An optical encoder needs its light source held square over the disc's tracks, and dust kept out. Depths are measured from the circuit board's underside toward the disc.

- Source: metal can, 4.7 mm across, centred at (0, -14.5). Its 5.4 mm rim lies from 0.3 to 0.6, its body ends at 4.2 and its lens at 5.2. An index tab, 1 mm wide, reaches 3.7 mm from the can's centre at 225°.
- Disc: 33 mm across, nearest face at 5.9.
- Four posts end at 1.2, at radius 19.6 (55°, 125°, 235°, 305°). 2.2 mm screws pass through the board into them.
- The encoder's base has a 45.36 mm step from 9.4 to 10.3, and a 48 mm shoulder at 10.3.
- A socket of 11.43 x 2.1 mm hangs from the board at (0, -20.2), down to 4.3.
- The board is 47 mm across. Through its two slots, 4.8 x 7.5 mm at (±19.6, 0), a driver reaches the screws of the encoder's base.
- Room: 50 mm across. Heat: up to 110 °C.
- Quantity: 60,000 a year.

One moulding does both jobs: a ring against dust and a seat for the source. PBT-GF30 stands the heat and moulds well in 1.2 mm walls.

The ring is 48 mm outside and 45.6 mm inside at its foot. It slips over the base's step and stops 0.2 mm short of the shoulder, so the posts set its height. Four tabs, 1.2 mm thick, lie between posts and board, and the same screws clamp everything.

The ring closes only the side. The board's two slots, 4.8 x 7.5 mm each, would let dust down to the disc, and the driver needs them open until the base's screws are tight. Then a 7 x 10 mm piece of polyimide tape, which stands the heat, is stuck over each slot on the board's outer face. It laps the slot's edge by at least 1.1 mm, and the board's designer is asked to keep parts out from under it.

A shelf at the same level carries a sleeve for the can. The sleeve follows the can's straight body to 4.2 mm depth, which keeps the beam square, and lets the lens stand out. The bore has about 0.1 mm of play a side. A recess takes the rim, and a notch with 0.4 mm of play a side takes the index tab, so the source goes in only one way round. A 12 x 2.7 mm window passes the socket.

The part in OpenSCAD (millimetres):

```openscad
// Emitter holder. z points from the disc to the circuit board, whose underside is at z = 71.2.

$fn = 96;
eps = 0.01;

TAPPING_CLEAR = 2.5;
MOULD_DRAFT = 1;
TRACK_R = 14.5;
BASE_D = 48;
ENCODER_SCREW_R = 19.6;
POST_D = 4.6;
POST_ANGLES = [55, 125, 235, 305];
HOLDER_WALL = 1.2;
HOLDER_AT = 61.1;
MAIN_BOARD_AT = 71.2;
POST_AT = MAIN_BOARD_AT - HOLDER_WALL;
SEAT_PLAY = 0.06;  // a side, where a moulding locates
STRIP_PINS = 9;
STRIP_PITCH = 1.27;
STRIP_Y = 20.2;
STRIP_W = 2.1;
LED_D = 4.7;
LED_L = 4.9;
LED_RIM_D = 5.4;
LED_RIM_T = 0.3;
// the can's index tab, beside pin 1; the play takes the largest tab of TO-46
LED_TAB_W = 1;
LED_TAB_R = 3.7;
LED_TAB_ANGLE = 225;
LED_TAB_PLAY = 0.4;
LENS_H = 1;
LED_STANDOFF = 0.3;
COVER_DRAFT = 0.8;

HOLDER_BORE = BASE_D - 2 * HOLDER_WALL;

module rounded_rectangle(w, h, r) {
    offset(r) square([w - 2 * r, h - 2 * r], center = true);
}

module emitter_tab(play = 0) {
    rotate(LED_TAB_ANGLE)
        translate([0, -LED_TAB_W / 2 - play])
            square([LED_TAB_R + play, LED_TAB_W + 2 * play]);
}

// dust ring; the board closes its top, with tape over the driver's slots
module dust_ring() {
    lean = (MAIN_BOARD_AT - HOLDER_AT) * tan(COVER_DRAFT);
    rotate_extrude($fn = 192)
        polygon([
            [HOLDER_BORE / 2, HOLDER_AT],
            [BASE_D / 2, HOLDER_AT],
            [BASE_D / 2 - lean, MAIN_BOARD_AT],
            [HOLDER_BORE / 2 - lean, MAIN_BOARD_AT]
        ]);
}

// tabs on the posts, and the emitter's shelf
module tabs() {
    translate([0, 0, POST_AT])
        linear_extrude(HOLDER_WALL)
            intersection() {
                union() {
                    for (a = POST_ANGLES)
                        rotate(a)
                            hull()
                                for (x = [0, 4])
                                    translate([ENCODER_SCREW_R + x, 0])
                                        circle(d = POST_D + 0.6);
                    translate([0, -STRIP_Y])
                        rounded_rectangle(STRIP_PINS * STRIP_PITCH + 6, 2 * (STRIP_Y - TRACK_R + 4.4), 3);
                }
                circle(HOLDER_BORE / 2 + 0.3);
            }
}

module emitter_sleeve() {
    h = LED_L + LED_STANDOFF - LENS_H - HOLDER_WALL;
    r = LED_D / 2 + HOLDER_WALL;
    translate([0, -TRACK_R, POST_AT])
        mirror([0, 0, 1])
            cylinder(h = h, r1 = r, r2 = r - h * tan(MOULD_DRAFT));
}

module emitter_seat() {
    rim = LED_STANDOFF + LED_RIM_T;
    translate([0, -TRACK_R, MAIN_BOARD_AT]) {
        translate([0, 0, -rim])
            cylinder(h = rim + eps, r = LED_RIM_D / 2 + 2 * SEAT_PLAY);
        translate([0, 0, -LED_L])
            cylinder(h = LED_L, r1 = LED_D / 2 + SEAT_PLAY, r2 = LED_D / 2 + 2 * SEAT_PLAY);
        // notch for the emitter's tab
        translate([0, 0, -rim])
            linear_extrude(rim + eps)
                emitter_tab(LED_TAB_PLAY);
    }
}

module openings() {
    translate([0, 0, POST_AT - eps])
        linear_extrude(HOLDER_WALL + 2 * eps) {
            for (a = POST_ANGLES)
                rotate(a)
                    translate([ENCODER_SCREW_R, 0])
                        circle(d = TAPPING_CLEAR);
            // window for the pin socket
            translate([0, -STRIP_Y])
                rounded_rectangle(STRIP_PINS * STRIP_PITCH + 0.6, STRIP_W + 0.6, 0.5);
        }
}

difference() {
    union() {
        dust_ring();
        tabs();
        emitter_sleeve();
    }
    emitter_seat();
    openings();
}
```
